We need the part that closes a micro servo from below and keeps motor, board and lead in place. Datum: the table under the centre of the base, z up, in mm; nothing may go below z 0. The case above is 28×13.2 and meets it at z 6.3. Its opening is 26×11.2, less corner posts of radius 1.5 round the screws at x ±12.35, y ±5. The screws are 1.4 thick; their heads, 2.5×1.1, bear at z 1.1. The motor, 12 across at x −6.2, ends at z 2.2; a 4.5 tail and two tabs at y ±3.7 reach z 1.1 to 1.2. The board's underside is at z 8.6, free at x 7, y ±5. A soft strain relief leaves the +x end, centred at z 5.25. Its neck is 4.8 wide, 2.34 high and 1.6 long, and wants squeezing to 2.1. Expect damp air and 200,000 a year.

A shallow tray does all of this, injection moulded in PA6-GF30 and parted at its rim. A lip 0.8 mm high enters the case with 0.05 mm of play a side and locates the cover.

The corners are cut away up to z 1.1 for the screw heads. These stand 0.15 mm below the base at z 0.15, so the servo rests on its screws if it is set down.

Two ribs rise to z 2.1 behind the motor and two posts to z 8.4 under the board. The ribs stop 0.1 mm short and the posts 0.2 mm, so the seam closes before motor or board is clamped. The floor lies at z 1.2, which would touch the motor's tail, so it drops to z 0.95 there and keeps 0.8 mm of thickness. The motor's ribs are level with the ledges over two screw heads, which also reach behind the motor's edge. With ribs 0.1 mm lower, a motor that slides back meets those ledges first and can tip from there until a tab, with only 0.15 mm under it, touches the floor. At z 2.1 ribs and ledges stop it together, and the tabs stay 0.05 mm clear.

The notch is 4.8 mm wide and 2.1 mm deep through a 1.5 mm end wall. Tightening the screws presses the strain relief's neck by 0.24 mm. The gate sits in a dimple, so its stub stays off the table.

The model, in build123d:

```python
"""Bottom cover."""

from math import radians, tan
from typing import NamedTuple
from build123d import *

LENGTH, WIDTH = 28, 13.2
LOWER_SEAM = 6.3
CORNER_R = 0.7
DRAFT = 0.5
WALL = 1
SLIP = 0.05  # play a side at moulded lips and pockets
FLOAT = 0.2  # end play of what the case shuts in, so that its seams close first
LEAD_IN = 0.3
OUTPUT_X = 7
SCREW_X, SCREW_Y, BOSS_R = 12.35, 5, 1.5
HEAD_H = 1.1
BASE_Z = 0.15  # the screw heads stand a little proud of the base
SCREW_CLEAR = 1.5
DIMPLE_D, DIMPLE_DEPTH, PIP_D = 2, 0.25, 0.9
FLOOR_Z, TRAY_WALL, LIP_H, LIP_T, LIP_DRAFT = 1.2, 1.5, 0.8, 0.9, 3
THIN_WALL = 0.8  # where a wall gives way to a gear, the bearing or the motor
DECK_UNDER = 17.2
RIB_T = 1


class Gear(NamedTuple):
    module: float
    teeth: int
    shift: float
    width: float
    topping: float = 0  # taken off the tip diameter, so that the teeth keep a land
    pressure_angle: float = 20

    @property
    def tip_d(self):
        return self.module * (self.teeth + 2 + 2 * self.shift) - self.topping

    @property
    def root_d(self):
        return self.module * (self.teeth - 2.5 + 2 * self.shift)


def centres(pinion, wheel):
    return pinion.module * (pinion.teeth + wheel.teeth) / 2


MODULE = 0.3
SHIFT = 0.5
TOPPING = 0.1
MOTOR_PINION, WHEEL_1 = Gear(MODULE, 8, SHIFT, 1.1, TOPPING), Gear(MODULE, 32, -SHIFT, 0.7)
PINION_3, OUTPUT_WHEEL = Gear(MODULE, 12, SHIFT, 2.5), Gear(MODULE, 36, -SHIFT, 2.2)
MIDDLE_X = OUTPUT_X - centres(PINION_3, OUTPUT_WHEEL)
MOTOR_X = MIDDLE_X - centres(MOTOR_PINION, WHEEL_1)
EDGE = 0.1  # small chamfers and margins
MOTOR_D = 12
MOTOR_L = 15
MOTOR_TAIL_D = 4.5
MOTOR_TAB_Y = 3.7
BOARD_Z = 8.6
LEAD_Z = 5.25
NOTCH_W = 4.8
NOTCH_H = 2 * (LOWER_SEAM - LEAD_Z)


def level(z):
    return Plane.XY.offset(z)


def under(z):
    """A sketch plane that looks down."""
    return Plane((0, 0, z), x_dir=(1, 0, 0), z_dir=(0, 0, -1))


def lean(height):
    """What a drafted wall moves over that height."""
    return height * tan(radians(DRAFT))


def screw_places():
    return GridLocations(2 * SCREW_X, 2 * SCREW_Y, 2, 2)


def corner_blocks(radius):
    """The four corners, each rounded about its screw."""
    with BuildSketch() as corners:
        with GridLocations(2 * (SCREW_X + radius), 2 * (SCREW_Y + radius), 2, 2):
            RectangleRounded(4 * radius, 4 * radius, radius)
    return corners.sketch


def room_outline(wall, boss_r=BOSS_R):
    """The inside of the case, between its walls and corner bosses."""
    with BuildSketch() as room:
        Rectangle(LENGTH - 2 * wall, WIDTH - 2 * wall)
        add(corner_blocks(boss_r), mode=Mode.SUBTRACT)
    return room.sketch


def drafted(sketch, height, angle=DRAFT):
    """Prisms on the sketch's plane whose sides lean inward by the angle."""
    prisms = []
    for outline in sketch.faces():
        plane = Plane(outline)
        with BuildPart() as prism:
            extrude(outline, amount=height)
            draft([face for face in prism.faces() if abs(face.normal_at().dot(plane.z_dir)) < 0.5], plane, angle)
        prisms.append(prism.part)
    return prisms


def drafted_pin(d, height, lead_in=0):
    """A boss, or the room of a hole, that narrows from z = 0; a hole may start with a lead-in."""
    foot = [(d / 2 + lead_in, 0), (d / 2, lead_in)] if lead_in else [(d / 2, 0)]
    with BuildPart() as pin:
        with BuildSketch(Plane.XZ):
            Polygon((0, 0), *foot, (d / 2 - lean(height - lead_in), height), (0, height), align=None)
        revolve(axis=Axis.Z)
    return pin.part


def bottom_skin():
    """The outside of the bottom cover, as one solid."""
    with BuildPart() as skin:
        with BuildSketch(under(LOWER_SEAM), mode=Mode.PRIVATE) as plan:
            RectangleRounded(LENGTH, WIDTH, CORNER_R)
        add(drafted(plan.sketch, LOWER_SEAM - BASE_Z))
        fillet(skin.faces().sort_by(Axis.Z)[0].edges(), 2 * EDGE)
        add(drafted(corner_blocks(BOSS_R), HEAD_H, LIP_DRAFT), mode=Mode.SUBTRACT)
        with Locations(level(BASE_Z)):  # gate dimple
            add(turned((0, 0), (DIMPLE_D, 0), (DIMPLE_D - DIMPLE_DEPTH, DIMPLE_DEPTH), (0, DIMPLE_DEPTH)), mode=Mode.SUBTRACT)
        with Locations(under(BASE_Z + DIMPLE_DEPTH)):
            add(drafted_pin(PIP_D, DIMPLE_DEPTH))
    return skin.part


def turned(*profile):
    """A turned blank from (diameter, z) corners."""
    with BuildPart() as blank:
        with BuildSketch(Plane.XZ):
            Polygon(*[(d / 2, z) for d, z in profile], align=None)
        revolve(axis=Axis.Z)
    return blank.part


motor_back = DECK_UNDER - MOTOR_L
with BuildPart() as cover:
    add(bottom_skin())
    # Lip that locates it in the middle case, and the tray inside
    add(drafted(level(LOWER_SEAM) * room_outline(WALL + SLIP, BOSS_R + SLIP), LIP_H, LIP_DRAFT))
    rim, step = LOWER_SEAM + LIP_H, HEAD_H + WALL
    add(drafted(under(rim) * room_outline(TRAY_WALL, BOSS_R - SLIP), rim - step), mode=Mode.SUBTRACT)
    add(drafted(under(step) * room_outline(TRAY_WALL + lean(rim - step), BOSS_R + LIP_T), step - FLOOR_Z), mode=Mode.SUBTRACT)
    with BuildSketch(level(FLOOR_Z)):  # the floor is thinned under the motor's tail and tabs
        with Locations((MOTOR_X, 0)):
            RectangleRounded(MOTOR_TAIL_D + 2 * LEAD_IN, 2 * MOTOR_TAB_Y + WALL, WALL)
    extrude(amount=BASE_Z + THIN_WALL - FLOOR_Z, mode=Mode.SUBTRACT)
    # Two ribs back the motor, level with the ledges over the screw heads so that it can't tip; two posts keep the board up
    with BuildSketch(level(FLOOR_Z), mode=Mode.PRIVATE) as ribs:
        with Locations((MOTOR_X, 0)), GridLocations(MOTOR_D - 3 * RIB_T, 0, 2, 1):
            Rectangle(RIB_T, 3 * RIB_T)
    add(drafted(ribs.sketch, motor_back - EDGE - FLOOR_Z))
    with BuildSketch(level(FLOOR_Z), mode=Mode.PRIVATE) as posts:
        with Locations((OUTPUT_X, 0)), GridLocations(0, WIDTH - 2 * WALL - RIB_T - 2 * EDGE, 1, 2):
            Rectangle(2 * RIB_T, RIB_T)
    add(drafted(posts.sketch, BOARD_Z - FLOAT - FLOOR_Z))
    # Notch for the strain relief
    with Locations((LENGTH / 2, 0, LOWER_SEAM)):
        Box(4 * TRAY_WALL, NOTCH_W, 2 * NOTCH_H, mode=Mode.SUBTRACT)
    with Locations(under(LOWER_SEAM)), screw_places():
        add(drafted_pin(SCREW_CLEAR + 2 * lean(LOWER_SEAM - HEAD_H), LOWER_SEAM - HEAD_H), mode=Mode.SUBTRACT)

result = cover.part
```
